The handle's body sits on the valve post of a basin mixer and continues the line of its 40 mm column. Datum: the post's pivot, z up, lever toward the front.

- Column top at z = -2. A trim dome, 33.5 mm in diameter with a 2.4 mm crown radius, rises to z = 6.
- Post: 8 mm square, ending 19 mm from the pivot. Shut, it leans 12.5 degrees forward; fully open, 12.5 degrees back. It also swings 50 degrees each way.
- When shut, the handle must look level, with only a narrow gap above the column.
- Lever: level, on z = 19.5. It has a 7.96 mm shank, 5 mm long, then an M6 × 0.75 stud of 6 mm.
- Load: 90 N at the lever's tip, 69 mm from the axis, in any direction.
- Removable from outside for service, with the fastening hidden.
- Top at most 40 mm above the pivot; brushed gold.
- 20,000 a year.

Tipping back 25 degrees is what shapes this part. With a flat lower rim it would need a gap of about 9 mm. I leave 1.2 mm and cut the rear of the rim away at 24 degrees, which clears the column by 0.9 mm at full lift.

The drum is turned from 304 bar, 40 mm in diameter and 30.8 mm high. A 37 mm hollow makes room for the dome, and its ceiling is raised at the back to clear it by 0.7 mm.

The 8.1 mm square socket is tilted 12.5 degrees, so the drum is level when shut. It is broached after an 8.3 mm pilot. A 12 mm undercut lets the broach run out, and the post stops on its far side.

The lever's shank fits 5 mm deep in an 8 mm bore that takes the bending; the M6 thread beyond only holds it. An M5 grub screw from the back grips the post. Its hole is stepped for a cover, with a notch for a fingernail.

CAD program (FreeCAD, mm):

```python
"""Handle drum. The origin is on its axis at the lower rim, 0.8 mm below the post's pivot; z is up and the lever points to -x."""

import FreeCAD as App
import Part
from FreeCAD import Vector
from math import radians, tan

EDGE = 0.3  # broken edges
PLAY = 0.1  # on the diameter of brazed and slip fits
BENCH_Z = 460  # the bench top, with the hoses and the fixing set below it
COLUMN_D, COLUMN_TOP = 40, BENCH_Z + 260
CARTRIDGE_SHOULDER = 21
CARTRIDGE_H = 42
CARTRIDGE_POST = 8
PIVOT = 23
LIFT = 25
CARTRIDGE_Z = COLUMN_TOP - CARTRIDGE_SHOULDER
PIVOT_Z = CARTRIDGE_Z + PIVOT
LEAN = LIFT / 2  # the post leans toward the lever when the tap is shut
DRUM_GAP, DRUM_TOP = 1.2, BENCH_Z + 292
CUTAWAY = 24
DRUM_Z = COLUMN_TOP + DRUM_GAP
DRUM_H = DRUM_TOP - DRUM_Z
HOLLOW_D, HOLLOW_H = 37, 10.5  # room for the dome
LEVER_D = 8
LEVER_Z = BENCH_Z + 281.5
SHANK_L = 5
STUD_M = 6
STUD_CORE = 5.2
STUD_TAP = 9.2
STUD_DRILL = 10.5
LEVER_ROOT = COLUMN_D / 2 - SHANK_L
SQUARE, SQUARE_END, PILOT_D, PILOT_END = CARTRIDGE_POST + PLAY, CARTRIDGE_H - PIVOT, 8.3, 24
UNDERCUT_D, UNDERCUT_W = 12, 1  # the broach runs out here and its chips drop off; the post stops on the far flank
SWEEP_D, SWEEP_END = 33.5, 9.7  # the back of the ceiling is raised, to pass over the dome
POST_FRAME = App.Placement(Vector(0, 0, PIVOT_Z - DRUM_Z), App.Rotation(Vector(0, 1, 0), -LEAN))
GRUB_M = 5
GRUB_UP = 14.5
COVER_HOLE_D, COVER_HOLE_END, COVER_SEAT = 6, 16, 22.3
COVER_D = 8
NOTCH_W, NOTCH_L, NOTCH_FLOOR = 5, 5.5, 21.3  # a nail reaches under the cover's head from below
GRUB_FRAME = POST_FRAME * App.Placement(Vector(0, 0, GRUB_UP), App.Rotation(Vector(0, 1, 0), 90))


def cylinder_in(frame, d, start, length):
    cylinder = Part.makeCylinder(d / 2, length, Vector(0, 0, start))
    cylinder.Placement = frame
    return cylinder


drum = Part.makeCylinder(COLUMN_D / 2, DRUM_H)
drum = drum.makeChamfer(EDGE, [e for e in drum.Edges if isinstance(e.Curve, Part.Circle)])
drum = drum.cut(Part.makeCylinder(HOLLOW_D / 2, HOLLOW_H))

# the cut-away that lets the drum tip back
cutaway = Part.makePolygon([
    Vector(0, -COLUMN_D, 0),
    Vector(COLUMN_D, -COLUMN_D, 0),
    Vector(COLUMN_D, -COLUMN_D, COLUMN_D * tan(radians(CUTAWAY))),
    Vector(0, -COLUMN_D, 0),
])
drum = drum.cut(Part.Face(cutaway).extrude(Vector(0, 2 * COLUMN_D, 0)))

square = Part.makeBox(SQUARE, SQUARE, SQUARE_END, Vector(-SQUARE / 2, -SQUARE / 2, 0))
square.Placement = POST_FRAME
drum = drum.cut(cylinder_in(POST_FRAME, SWEEP_D, 0, SWEEP_END))
drum = drum.cut(square)
drum = drum.cut(cylinder_in(POST_FRAME, PILOT_D, 0, PILOT_END))
drum = drum.cut(cylinder_in(POST_FRAME, UNDERCUT_D, SQUARE_END - UNDERCUT_W, UNDERCUT_W))

for d, start in ((GRUB_M, 0), (COVER_HOLE_D, COVER_HOLE_END), (COVER_D + PLAY, COVER_SEAT)):
    drum = drum.cut(cylinder_in(GRUB_FRAME, d, start, COLUMN_D))

a = Vector(0, -NOTCH_W / 2, NOTCH_FLOOR)
b = Vector(NOTCH_L, -NOTCH_W / 2, NOTCH_FLOOR)
tip = Vector(NOTCH_L + NOTCH_W / 2, 0, NOTCH_FLOOR)
c = Vector(NOTCH_L, NOTCH_W / 2, NOTCH_FLOOR)
d = Vector(0, NOTCH_W / 2, NOTCH_FLOOR)
outline = Part.Wire([
    Part.LineSegment(a, b).toShape(),
    Part.Arc(b, tip, c).toShape(),
    Part.LineSegment(c, d).toShape(),
    Part.LineSegment(d, a).toShape(),
])
notch = Part.Face(outline).extrude(Vector(0, 0, COLUMN_D))
notch.Placement = GRUB_FRAME
drum = drum.cut(notch)

lever_origin = Vector(-LEVER_ROOT, 0, LEVER_Z - DRUM_Z)
drum = drum.cut(Part.makeCylinder(LEVER_D / 2, LEVER_D, lever_origin, Vector(-1, 0, 0)))
for d, depth in ((STUD_M, STUD_TAP), (STUD_CORE, STUD_DRILL)):
    drum = drum.cut(Part.makeCylinder(d / 2, depth, lever_origin, Vector(1, 0, 0)))

result = drum.removeSplitter()
Part.show(result)
```
